Grease thrown from a ball screw must not reach the brake just behind it. Datum: the front end of the brake's hub; the shield turns with the hub at 1,000 rpm.
- Hub spigot: 19.98 mm across, 6.5 mm long, behind the datum.
- Screw: 16 mm across, ahead of the datum. The shield must come off over it. Spanner flats on the screw start at 2 mm and must stay usable.
- Brake plate: front face 4 mm behind the datum, bore 30 mm. Its screw heads begin at radius 33 mm and are tightened from the front with the shield on.
- If the carriage creeps past its end, a plastic washer 27 mm across presses on the shield's front with 663 N.
- 200 a year.

A disc alone would carry the overrun load: with all 663 N at the washer's edge, 3.5 mm outside the hub's, it sees 663 x 3.5 / (2 pi x 10) x 6 / 2² = 55 MPa, far below the steel's yield. But it is too thin to take a set screw, so disc and boss are one piece, turned from 11SMnPb30 in one chucking and blackened.

The boss has a 20 mm bore, 6 mm deep, whose floor rests on the hub's end. It is 28 mm outside, 1 mm clear of the brake plate's bore all round. The 27 mm washer therefore presses on metal backed by boss and hub, not on the free rim.

The disc is 2 mm thick, all that the spanner flats allow. At 50 mm across it overlaps the plate's opening by 10 mm all round and leaves 8 mm to the screw heads. The 16.4 mm hole passes over the screw.

An M3 set screw locks the boss 2 mm behind the datum, midway in the 4 mm gap, where a key can reach it from the side.

The model, in CadQuery:

```python
"""Shield. z runs forward from the boss's rear end; the brief's datum, the hub's front end, is at z = 6."""

import cadquery as cq

EDGE = 0.5  # lead-in and edge chamfer
BREAK = 0.3  # the same on the disc's rim
SHIELD_D = 50
SHIELD_T = 2
SHIELD_HOLE = 16.4  # the shield comes off over the screw
SHIELD_BORE = 20
SHIELD_BOSS_D = 28
SHIELD_BOSS_L = 6
SHIELD_SCREW_Z = 4

boss = (
    cq.Workplane("XY")
    .circle(SHIELD_BOSS_D / 2)
    .circle(SHIELD_BORE / 2)
    .extrude(SHIELD_BOSS_L)
    .faces("<Z")
    .edges()
    .chamfer(EDGE)
)

disc = (
    cq.Workplane("XY", origin=(0, 0, SHIELD_BOSS_L))
    .circle(SHIELD_D / 2)
    .extrude(SHIELD_T)
    .edges("%CIRCLE")
    .chamfer(BREAK)
    .faces(">Z")
    .workplane()
    .hole(SHIELD_HOLE)
)

# M3 through
screw_hole = cq.Workplane("YZ", origin=(0, 0, SHIELD_SCREW_Z)).circle(3 / 2).extrude(SHIELD_BOSS_D / 2)

result = boss.union(disc).cut(screw_hole)
```
